Job: the shear web for the inner half of an outer wing's main spar. One is bonded to each side of the spar's two caps, which are 40 mm wide.

Stations run outboard from the wing joint, heights from the wing's datum line.
- The caps' outer faces run straight from +104.8 and −57.3 at station 0 to +48.9 and −26.3 at station 5,530.
- The root rib's outer face is at 19. The next web butts on at 2,590.
- Ribs are bonded to the web at 600, 1,200, 1,900 and 2,590.
- A solid tongue fills the spar out to 220, then forks into two arms that taper to 15 mm high at 520.

At ultimate load the pair carries 15 kN of shear at the root and about 10.5 kN at station 1,270. Weight this far out costs endurance. Forty-eight a year.

Shear at the root is 7.5 kN per web. Over a height of 162 mm, 1.5 mm sheet sees 31 MPa, so strength is easy, and stiffness against buckling sets the thickness. 7075-T6 matches the spar's caps.

The web is a plain taper, 2,571 mm long, falling from 161.7 to 121.4 mm high. Its edges end flush with the caps' outer faces, so the whole side of each cap is bonded. It is flat, so water-jet cutting makes it with no tool; its edges and holes are then smoothed. A laser would leave a melted edge with fine cracks in 7075, where fatigue can start.

Inboard of station 1,200 it stays solid, because the shear is highest there. In each of the two outer bays, five round holes of 60% of the height, from 85 down to 73 mm, save about 0.2 kg in all. At the first hole 57 mm of height is left: 5,250 N / (57 × 1.5) = 61 MPa.

The holes' edges stay at least 27 mm from each rib's line, so the ribs bond to whole metal.

CAD program (CadQuery, mm):

```python
"""Flap bay spar web."""

import math
import cadquery as cq

BOND = 0.1
PANEL_SPLIT, PANEL_SPAN = 2590, 5530  # the outer skins are butted at the split
ROOT_CHORD, TIP_CHORD = 1060, 500
DATUM, THICK, CAMBER = 0.33, 0.155, 0.025
TIP_RIB = 10
OUTER_RIBS = (600, 1200, 1900, PANEL_SPLIT, 3200, 3820, 4450, 5050, PANEL_SPAN - TIP_RIB / 2)
OUTER_CAP_W = 40
OUTER_WEB = 1.5
OUTER_FACE, OUTER_START = OUTER_CAP_W / 2 + OUTER_WEB, 19


def spaced(first, last, count):
    return [first + (last - first) * k / (count - 1) for k in range(count)]


def chord_at(x):
    return ROOT_CHORD + (TIP_CHORD - ROOT_CHORD) * x / PANEL_SPAN


def foil_z(u, side):
    """Height of a four-digit NACA section at the share u of its chord, in chords. side: 1 above, -1 below."""
    half = 5 * THICK * (0.2969 * math.sqrt(u) - 0.126 * u - 0.3516 * u ** 2 + 0.2843 * u ** 3 - 0.1036 * u ** 4)
    return side * half + 4 * CAMBER * u * (1 - u)


def skin_z(x, y, side):
    """Height of the skin's inner face."""
    chord = chord_at(x)
    return foil_z(max(y / chord + DATUM, 0), side) * chord


def cap_z(x, side):
    """Height of the outer face of an outer spar cap."""
    root, tip = (min(side * skin_z(end, y, side) for y in (-OUTER_FACE, OUTER_FACE)) - BOND / 4 for end in (0, PANEL_SPAN))
    return side * (root + (tip - root) * x / PANEL_SPAN)


x0 = OUTER_START
x1 = PANEL_SPLIT

web = cq.Workplane("YZ").polyline([(x, cap_z(x, s)) for x, s in ((x0, -1), (x1, -1), (x1, 1), (x0, 1))]).close()
for a, b in zip(OUTER_RIBS, OUTER_RIBS[1:]):
    if max(x0, OUTER_RIBS[1]) <= a < x1:
        for x in spaced(a + 70, b - 70, 5):
            d = round(0.6 * (cap_z(x, 1) - cap_z(x, -1)))
            web = web.moveTo(x, (cap_z(x, 1) + cap_z(x, -1)) / 2).circle(d / 2)

result = web.extrude(OUTER_WEB / 2, both=True)
```
